This is the front piece of the upper half of a drill boom's root tube. The tube is 4,800 mm long, and the next one slides inside it.

Datum: the tube's axis at its mouth. Inside, keep 217 mm free to each side and 282 mm above. The lower half, of the same wall and reaching 282 mm below inside, comes up to 40 mm above the axis. Its own cross weld lies 2,400 mm behind the mouth. An M20 bolt passes through each flank 75 mm behind the mouth and 207 mm up.

With the drill pressed on the roof, bending grows to about 510 kN m at 2 m behind the mouth. The inner tube's tail also presses up into the two top corners with 440 kN, over 400 mm of length. The load comes and goes with every hole.

Weight out here is costly. Our cutting table takes 3 m. We build 120 a year.

An upper half of 4,800 mm doesn't fit the table, so it is two lengths. If both halves were joined at the same place, one section would hold all the cross welds. I end this piece 2,000 mm behind the mouth, 400 mm from the lower weld. The rear piece is then 2,800 mm and still fits.

The shell is an upturned U, 450 mm wide outside, with 8 mm walls. The whole tube then has a modulus of about 2.55 million mm³ at its top, so 510 kN m makes some 200 MPa. The pads' 220 kN a side goes into the flank at 220,000 / (400 × 8) = 69 MPa.

Wear steel 450 HB carries this with room for sideways load, and keeps the walls thin. It cracks in tight bends, so the inside radius is 30 mm. It is preheated for welding. Its strength doesn't help the cross weld at 2,000 mm, though, where the 200 MPa come and go with every hole: left as welded, a sound butt weld (80 MPa at 2 million cycles) is good for only some 2,000,000 × (80 / 200)³ = 128,000 holes. So that weld goes right through the wall, is ground flush inside, where the next tube's pads slide, and has its outer toes peened.

Two 22 mm holes for the bolts are laser-cut in the flat.

The part in build123d (millimetres):

```python
"""Front top shell 1."""

import functools
import itertools
import math
import re
from collections import namedtuple
from build123d import *

Stage = namedtuple("Stage", "w h length mouth")  # mouth: from the boom's pin, with the telescope closed
SIDE_STAGES = [Stage(400, 450, 3810, 3510), Stage(350, 400, 3500, 4110), Stage(300, 350, 3500, 4710), Stage(250, 300, 3500, 5310)]
MIDDLE_STAGES = [Stage(450, 580, 4800, 4660), Stage(400, 530, 4400, 5360), Stage(350, 480, 4000, 5760)]
WALL = 8
PAD_GAP = 17
PAD_PLAY = 0.6
PAD_L = 360
PAD_FLATS = (44, 14)
PAD_X = 75
PEG_D = 21
PEG_IN = 21
PAD_T, SHIM_T = PAD_GAP - PAD_PLAY, 3  # a pad with its shim, and the shim on tubes of nominal size
KEEL_HALF = 80
KEEL_SLOPE = 35
SHELL_SEAM_Z = 40
SHELL_STAGGER = 400
SHELL_BEND_R, MIDDLE_PAD_L = 30, 400  # the radius inside, since quenched plate cracks in a tighter bend; the pads in those corners
BULKHEAD_T = 25
TELESCOPE_NECK = 400  # from the cylinder's flange to its eye, closed
CLEAR = {6: 6.6, 8: 9, 12: 13.5, 16: 17.5, 20: 22, 24: 26}
BOOM_STEEL = "wear steel 450 HB"
ORANGE = "#e8782a paint"
X, Y, Z = Vector(1, 0, 0), Vector(0, 1, 0), Vector(0, 0, 1)
BOTH, CUT = (-1, 1), Mode.SUBTRACT


def polar(r, angle):
    return r * math.cos(math.radians(angle)), r * math.sin(math.radians(angle))


def symmetric(half):
    return [*half, *((-p[0], *p[1:]) for p in reversed(half))]


def contour(points, anticlockwise=False):
    """The face inside a taut band round corners (x, y) and circles (x, y, r); a negative r is a hollow."""
    points = [(Vector(p[0], p[1]), p[2] if len(p) > 2 else 0) for p in points]
    if not anticlockwise and sum(a.cross(b).Z for (a, _), (b, _) in zip(points, points[1:] + points[:1])) < 0:
        points.reverse()
    spans = list(zip(points, points[1:] + points[:1]))
    normals = [math.degrees(math.atan2((b - a).Y, (b - a).X) - math.acos((ra - rb) / (b - a).length)) for (a, ra), (b, rb) in spans]
    edges = []
    for ((a, ra), (b, rb)), here, onward in zip(spans, normals, normals[1:] + normals[:1]):
        edges.append(Edge.make_line(a + Vector(polar(ra, here)), b + Vector(polar(rb, here))))
        if rb:
            turn = (onward - here) % math.copysign(360, rb)
            edges.append(Edge.make_three_point_arc(*(b + Vector(polar(rb, here + turn * f)) for f in (0, 0.5, 1))))
    return Face(Wire(edges))


def bend_radius(t):
    return 4 if t <= 3 else 2.5 * t


def folded(line, t, plane=Plane.XZ, radius=None):
    """The section of a sheet of thickness t that is bent along this middle line."""
    line, r = [Vector(p) for p in line], (radius or bend_radius(t)) + t / 2
    lefts = [Z.cross(b - a).normalized() for a, b in zip(line, line[1:])]
    right, left = [tuple(line[0] - lefts[0] * t / 2)[:2]], [tuple(line[0] + lefts[0] * t / 2)[:2]]
    for p, a, b in zip(line[1:], lefts, lefts[1:]):
        hand = math.copysign(1, a.cross(b).Z)
        centre = p + (a + b) * (hand * r / (1 + a.dot(b)))
        right.append((centre.X, centre.Y, hand * r + t / 2))
        left.append((centre.X, centre.Y, t / 2 - hand * r))
    ends = [tuple(line[-1] + lefts[-1] * (side * t / 2))[:2] for side in BOTH]
    return plane * contour(right + ends + left[::-1], anticlockwise=True)


def drum(d, way, start, end, at=(0, 0, 0), mode=Mode.ADD):
    """A round feature from start to end along a way."""
    add(Solid.make_cylinder(d / 2, end - start, Plane(Vector(at) + way * start, z_dir=way)), mode=mode)


def bore(d, way, start, end, at=(0, 0, 0)):
    drum(d, way, start, end, at, CUT)


PIECES = {}


def registered(entry, plugs=()):
    def register(function):
        make, stem = functools.cache(function), function.__name__.removeprefix("make_")
        make.title = re.sub(r"\bm(?=\d)", "M", stem.replace("_", " ").capitalize())
        make.sockets = plugs
        PIECES[make.title] = entry if "bought" in entry else {"folder": stem, **entry}
        return make
    return register


def made(material, finish, **more):
    return registered({"material": material, "finish": finish, **more})


SIDE_CORNER, TOP_CORNER, CHINE_CORNER, KEEL_CORNER = (90, 2 * WALL), *((turn, SHELL_BEND_R + WALL) for turn in (90, 90 - KEEL_SLOPE, KEEL_SLOPE))


def mitre(corner, off):
    """The point that lies this far outside both faces of a tube's corner (turn, radius)."""
    return off * math.tan(math.radians(corner[0] / 2)), off


def peg_y(corner):
    return -mitre(corner, corner[1])[0] - PEG_IN


def wear_pad(corner):
    # Cradles a corner of the inner tube and sits in that of the outer, so that the load goes straight into the webs; acetal
    (turn, r), t = corner, PAD_T
    long, short = (mitre(corner, r)[0] + flat for flat in PAD_FLATS)
    toe, lift = polar(short, -turn), polar(t, 90 - turn)
    with BuildPart() as p:
        outline = [(-long, 0), (*mitre(corner, -r), -r), toe, (toe[0] + lift[0], toe[1] + lift[1]), (*mitre(corner, t + WALL - r), r - WALL), (-long, t)]
        extrude(Plane.YZ * contour(outline, anticlockwise=True), MIDDLE_PAD_L / 2, both=True)
        for side in BOTH:
            bore(PEG_D, Z, 0, t, (side * (MIDDLE_PAD_L / 2 - PAD_X), peg_y(corner), 0))
    return p.part


def corner_liner(t, inner_r, outer_r, hole, off=0):
    """A pad or shim round a side boom's corner, with its holes `off` further from the corner than a pad's."""
    long, short = (SIDE_CORNER[1] + flat + off for flat in PAD_FLATS)
    with BuildPart() as p:
        outline = [(-long, 0), (-inner_r, -inner_r, -inner_r), (0, -short), (t, -short), (t - outer_r, t - outer_r, outer_r), (-long, t)]
        extrude(Plane.YZ * contour(outline, anticlockwise=True), PAD_L / 2, both=True)
        for side in BOTH:
            bore(hole, Z, 0, t, (side * (PAD_L / 2 - PAD_X), peg_y(SIDE_CORNER) - off, 0))
    return p.part


@made("acetal (POM)", "white plastic")
def make_side_pad():
    # The raw tubes stray by up to 2.75 a side, so each pair is measured and fitted to 0.6 of play. Shims, 0 to 6 in leaves of 0.5 to 3, fill the wider
    # of its two gaps, and the pad's other leg is planed to suit the narrower. Wear is taken up in the same way
    return corner_liner(PAD_T - SHIM_T, 2 * WALL, WALL, PEG_D)


@made("acetal (POM)", "white plastic")
def make_top_pad():
    return wear_pad(TOP_CORNER)


@made("acetal (POM)", "white plastic")
def make_chine_pad():
    return wear_pad(CHINE_CORNER)


@made("acetal (POM)", "white plastic")
def make_keel_pad():
    return wear_pad(KEEL_CORNER)


def keeled(stage, grow=0.0):
    """The right half of the middle boom's section, from the keel up, grown outward."""
    w, h, slope = stage.w / 2 + grow, stage.h / 2 + grow, math.radians(KEEL_SLOPE)
    keel = KEEL_HALF + (w - MIDDLE_STAGES[1].w / 2) * math.tan(slope / 2)
    return [(keel, -h), (w, -h + (w - keel) * math.tan(slope)), (w, h)]


def pad_seats(stage, x, off=0):
    """The pads on the corners of a stage's tube, standing this far off it: each one's piece, its place, and the place of its peg."""
    if stage in SIDE_STAGES:
        half = [(make_side_pad, SIDE_CORNER, (stage.w / 2, up * stage.h / 2), 0, 90 * up) for up in BOTH]
    else:
        half = zip((make_keel_pad, make_chine_pad, make_top_pad), (KEEL_CORNER, CHINE_CORNER, TOP_CORNER), keeled(stage), (-90, KEEL_SLOPE - 90, 0),
                   (0, KEEL_SLOPE, 90))
    for (make, corner, at, out, along), side in itertools.product(half, BOTH):
        at, out, along = (Vector(0, side * y, z) for y, z in (at, polar(1, out), polar(1, along)))
        place = Plane(at + X * x, along.cross(out), out).location * Pos(0, *mitre(corner, off))
        yield make, place, place * Pos(0, peg_y(corner), -off)


def tail_seats(stage, x):
    """The same, x from a stage's tail, where a side boom's pads lie on their shims."""
    return pad_seats(stage, x - stage.length, SHIM_T if stage in SIDE_STAGES else 0)


def telescope_pin_x(stages):
    return stages[1].mouth - stages[1].length - BULKHEAD_T - TELESCOPE_NECK


def stage_holes(stages, k):
    """Drills stage k for its pad bolts, its pad pegs and the cylinder's pin."""
    stage = stages[k]
    for *_, peg in pad_seats(stages[k + 1], -PAD_X, PAD_PLAY) if stage is not stages[-1] else ():
        bore(CLEAR[20], Plane(peg).z_dir, PAD_GAP - 1, PAD_GAP + WALL + 1, peg.position)
    for *_, peg in tail_seats(stage, PAD_X) if k else ():
        bore(PEG_D + 0.5, Plane(peg).z_dir, -WALL - 1, 1, peg.position)
    if k == 0:
        bore(50, Y, -stage.w, stage.w, (telescope_pin_x(stages) - stage.mouth, 0, 0))


def shell(k, upper, front):
    # A quarter of a section: the laser's table takes 3000, so each half shell is two lengths, with their butt welds staggered
    stage = MIDDLE_STAGES[k]
    keel, chine, top = keeled(stage, -WALL / 2)
    seam, butt = (top[0], SHELL_SEAM_Z), SHELL_STAGGER * upper - stage.length / 2
    with BuildPart() as p:
        section = folded(symmetric([seam, top] if upper else [seam, chine, keel]), WALL, Plane.YZ.offset(butt), SHELL_BEND_R)
        extrude(section, (0 if front else -stage.length) - butt, dir=X)
        stage_holes(MIDDLE_STAGES, k)
    return p.part


@made(BOOM_STEEL, ORANGE)
def make_front_top_shell_1():
    return shell(0, upper=True, front=True)


result = make_front_top_shell_1()
```
